This part closes the lower end of the stepper's oil cylinder and joins it to its pivot. Heights are from the pivot pin's axis. The pivot eye is a steel ring, 23 mm outside and 14 mm wide, lying crosswise; your part sits on it and is joined to it. The fork that holds the pin has legs reaching 10 mm above the axis, and the cylinder swings between them. Above, a steel tube of 35 mm outside diameter and 1.2 mm wall begins at 26 mm. Inside, a plug stands on your part with a 12 mm foot over the eye and passes down up to 3.4 kN, from oil at 70 bar in a 25 mm bore. The plug's flange has to be centred near the tube's end. The joint must hold oil for life, at up to 80 °C. 100,000 a year.

Oil tightness for life and a push straight through the centre both suit a one-piece cup. I draw it from 2 mm DC01, a soft steel that draws and welds well.

The cup is 35 mm outside, flush with the tube, and its rim ends at 26 mm, where the two are welded edge to edge. Its flat floor lies on the eye at 11.5 mm, which clears the fork's legs by 1.5 mm. The plug's foot stands directly above the eye, so the 3.4 kN passes through the floor as pressure and hardly bends it.

An outside corner radius of 11 mm lets the sheet flow in a shallow draw of 14.5 mm and leaves a 13 mm flat for the foot. The short straight wall above the corner is 31 mm inside and centres the plug's flange. The rim is trimmed square after drawing, for the weld.

The part in CadQuery (millimetres):

```python
"""Bottom cap."""

import cadquery as cq

CYL_D = 35
EYE_D = 23
DOME_R, DOME_TOP, DOME_T = 11, 26, 2


def dome_form(inset=0, rim=DOME_TOP):
    r, floor = CYL_D / 2 - inset, EYE_D / 2 + inset
    corner = DOME_R - inset
    return (
        cq.Workplane("XZ")
        .moveTo(0, floor)
        .lineTo(r - corner, floor)
        .tangentArcPoint((corner, corner), relative=True)
        .lineTo(r, rim)
        .lineTo(0, rim)
        .close()
        .revolve(360, (0, 0, 0), (0, 1, 0))
    )


result = dome_form().cut(dome_form(DOME_T))
```
